One phase of a servo motor ends in two coil wires that must be joined and brought out to a plug. The conductor lies in a moulded ring, in a circular groove 1.1 mm wide and 4.5 mm deep at a mean radius of 38.8 mm. Measured from the groove's floor, the wires, 0.78 mm across, arrive radially from outside with their undersides at 5.6 mm, at 120° and 330°, and are welded with tongs. At 140° a receptacle for a 4.8 × 0.8 mm tab begins at 9.7 mm and has room for the tab up to 16 mm. Resin later covers everything up to 9.2 mm. The phase carries 6.3 A continuously and 39 A for a second or two. Build 5,000 a year.

Copper strip 0.8 mm thick matches the receptacle, so bus, welding forks and tab can be one stamping, rolled to radius 38.8 mm and tinned. Separate tabs would add joints inside the resin.

The strip stands on edge, 4 mm high, just below the groove's rim. Tab and wires are placed so that each stretch carries only one wire's share: 19.5 A / 3.2 mm² = 6 A/mm² at peak.

Each wire drops into a fork with a 0.8 mm slot, whose floor is at 5.6 mm. The prongs rise to 8 mm, which gives the tongs 3.5 mm of tinned copper above the groove yet stays under the resin. The tab is 15 mm high, with its corners chamfered 0.8 mm to find the receptacle. The hoop's 16° gap is centred on 45°, midway between the two wires.

The part in CadQuery (millimetres):

```python
"""W hoop."""

from math import degrees
import cadquery as cq

TEETH = 12
HOOP_T = 0.8
HOOP_H = 4
HOOP_GAP = 16
HOOP_GAP_AT = 45
HOOPS = {"U": 32.4, "V": 35.6, "W": 38.8, "Star": 42}  # radii
COIL_HOOPS = ("U", "Star", "Star", "V", "W", "Star", "Star", "U", "V", "Star", "Star", "W")  # where each coil's free end goes
FORK_W, FORK_H, FORK_SLOT, FORK_FLOOR = 4, 8, 0.8, 5.6
BLADES, BLADE_W, BLADE_H, BLADE_TIP = {"U": 104, "V": 122, "W": 140}, 4.8, 15, 0.8  # angles of the three tabs DIN 46244 4.8 x 0.8
PITCH_ANGLE = 360 / TEETH


def hoop_tabs(name):
    """What stands up from a hoop, as (angle, offset along it, width, height): a fork for each coil's end, and a phase's blade."""
    forks = [PITCH_ANGLE * k for k, hoop_name in enumerate(COIL_HOOPS) if hoop_name == name]
    prong = (FORK_W - FORK_SLOT) / 2
    tabs = [tab for angle in forks for tab in ((angle, -(FORK_SLOT + prong) / 2, prong, FORK_H), (angle, 0, FORK_SLOT, FORK_FLOOR), (angle, (FORK_SLOT + prong) / 2, prong, FORK_H))]
    return tabs + ([(BLADES[name], 0, BLADE_W, BLADE_H)] if name in BLADES else [])


def bent_strip(r, start, arc, height):
    """A strip standing on z = 0, bent to radius r, from the angle start on."""
    return (
        cq.Workplane("XZ")
        .moveTo(r, height / 2)
        .rect(HOOP_T, height)
        .revolve(arc, (0, 0), (0, 1))
        .rotate((0, 0, 0), (0, 0, 1), start)
    )


name = "W"

r = HOOPS[name]
arcs = [(angle + degrees((offset - width / 2) / r), degrees(width / r), height) for angle, offset, width, height in hoop_tabs(name)]
strip = bent_strip(r, HOOP_GAP_AT + HOOP_GAP / 2, 360 - HOOP_GAP, HOOP_H)
for start, arc, height in arcs:
    strip = strip.union(bent_strip(r, start, arc, height))
if name in BLADES:
    strip = strip.faces(">Z").edges("%LINE").chamfer(BLADE_TIP)

result = strip
```
